Each side of a mechanical finger's middle joint needs one of these, 200 a year. It is fixed to the inner link, turns with it on a 3.9 mm pin through up to 110°, and carries the silicone ring that straightens the joint. Distances are from the joint's mid-plane, along the pin. A free cord wheel fills the first 1.25 mm; on one side it has a cone 1 mm high, 6.8 mm across at its base and 4.8 at its end. The link's plate lies from 4.1 to 6.1 mm and has a 7 mm hole. The outer link's plate begins at 6.7 mm. The ring runs between 1.7 and 3 mm, and its centre must stay about 8 mm from the axis at every bend. A knock puts 45 N on each side's bearing. There is no oil, and the joint must look clear.

The ring's lever stays constant only if it lies on a round surface centred on the pin, so the part is turned, from acrylic rod. Thrust face, hub and reamed 4 mm bore are made in one chucking and so run true.

The drum is 15 mm across, which puts a stretched ring's centre at about 8.1 mm. It is 2.65 mm wide and fills the space from the cord wheel's slot to the plate, with 0.2 mm left beside the wheel.

A 6.9 mm hub goes through the plate and is cemented there. It stands 0.4 mm proud and serves as the thrust face, 0.2 mm from the outer link, so no washer is needed. Between its chamfers the bore bears on about 3.2 mm of length: 45 / (3.2 × 4) = 3.5 MPa.

The inner end of the bore has a 1.5 mm countersink that takes the wheel's cone.

CAD program (CadQuery, mm):

```python
"""Middle drum."""

import cadquery as cq

THIN = 2  # cast acrylic for link plates, palm and cuff
SHEET = 3  # cast acrylic for the frame and the cord guides
PIN_PLAY = 0.1  # off each pin and peg
SIDE_PLAY = 0.2  # at each end of a hinge's hub, and of the cord post
LEAD_IN = 0.3  # chamfer on pins, rods and holes
MIDDLE_PIN, MIDDLE_GAP, MIDDLE_HUB, MIDDLE_DRUM = 4, 0.6, 7, 7.5
TIP_GAP = 0.6
SHEAVE_SLOT = 2.9
SHEAVE_CONE_RIM = 1.5
TIP_W = SHEET + 2 * THIN
SECOND_W = TIP_W + 2 * (TIP_GAP + THIN)
FIRST_W = SECOND_W + 2 * (MIDDLE_GAP + THIN)

hub_length = FIRST_W - 2 * (THIN + SIDE_PLAY)  # over the two thrust faces of a link's heel
inside = SECOND_W / 2 - THIN

# From the sheave outward: the drum, and the hub that passes through the plate
result = (
    cq.Workplane("XY", origin=(0, 0, SHEAVE_SLOT / 2))
    .circle(MIDDLE_DRUM)
    .extrude(inside - SHEAVE_SLOT / 2)
    .faces(">Z")
    .workplane()
    .circle((MIDDLE_HUB - PIN_PLAY) / 2)
    .extrude(hub_length / 2 - inside)
    .faces(">Z")
    .workplane()
    .hole(MIDDLE_PIN)
    .faces(">Z")
    .edges()
    .chamfer(LEAD_IN)
    .faces("<Z")
    .edges(cq.selectors.RadiusNthSelector(0))
    .chamfer(SHEAVE_CONE_RIM)
)
```
